- Covers the front of a lock's plug, carries the key slot and keeps a sprung dust flap in place behind it.
- Datum: the plug's axis and front.
- The plug's head is 16.6 mm across and 3.5 mm long, with a 14.8 mm neck behind it.
- In its front is a conical seat, 1.5 mm wide and 0.25 mm deep, 6.6 mm off the axis, in line with the key's width.
- The cap turns with the plug in a 17.9 mm recess, and must neither slip round nor come off.
- The key is 2 mm thick and 7 mm wide where it passes the cap. Its 12 mm shoulder stops on the cap.
- Rain, and daily scraping by keys.
- One per lock, 100,000 a year.

Keys scrape this face and rain reaches it, so it is stainless 304. At 0.3 mm thick it draws easily into a cup and adds little to the head: 17.2 mm outside, which leaves 0.35 mm all round in the recess.

After fitting, the rim is swaged in to 15.2 mm. That puts 0.7 mm of metal behind the head all round, with no screw or glue.

A swaged cup could still creep round under the key, so a 1.2 mm dimple is pressed into the plug's seat and keys the two together.

The slot is 8.2 x 2.6 mm, 0.6 mm free at each end of the key and 0.3 mm at each face. The key's shoulder still lands on 1.9 mm of metal either side. It is pierced after drawing, which would otherwise distort it. The outer edge is rounded to 0.9 mm.

The model, in CadQuery:

```python
"""Cap. Its face is at z = 0, 0.3 mm in front of the plug's."""

import cadquery as cq

CAP_D, CAP_T, CAP_LIP, SLOT_L, SLOT_W = 17.2, 0.3, 15.2, 8.2, 2.6
DOT_X, DOT_D, DOT_H = -6.6, 1.2, 0.25
PLUG_HEAD = -3.8


def dot(z, grow):
    """The dimple in the cap, which keys it to a seat in the plug's head."""
    return cq.Solid.makeCone(DOT_D / 6 + grow, DOT_D / 2 + grow, DOT_H, pnt=cq.Vector(DOT_X, 0, z - DOT_H))


def cap_shell():
    """The cup with its rim swaged under the plug's head"""
    r, lip = CAP_D / 2, (CAP_D - CAP_LIP) / 2
    return (
        cq.Workplane("XZ")
        .moveTo(0, 0)
        .lineTo(r - 3 * CAP_T, 0)
        .tangentArcPoint((r, -3 * CAP_T), relative=False)
        .lineTo(r, PLUG_HEAD - CAP_T)
        .lineTo(r - lip, PLUG_HEAD - CAP_T)
        .lineTo(r - lip, PLUG_HEAD)
        .lineTo(r - CAP_T, PLUG_HEAD)
        .lineTo(r - CAP_T, -3 * CAP_T)
        .tangentArcPoint((r - 3 * CAP_T, -CAP_T), relative=False)
        .lineTo(0, -CAP_T)
        .close()
        .revolve(360, (0, 0, 0), (0, 1, 0))
        .union(dot(-CAP_T, 0.1))
        .cut(dot(0, 0))
    )


slot = cq.Workplane("XY").rect(SLOT_L, SLOT_W).extrude(-CAP_T).edges("|Z").fillet(0.2)

result = cap_shell().cut(slot)
```
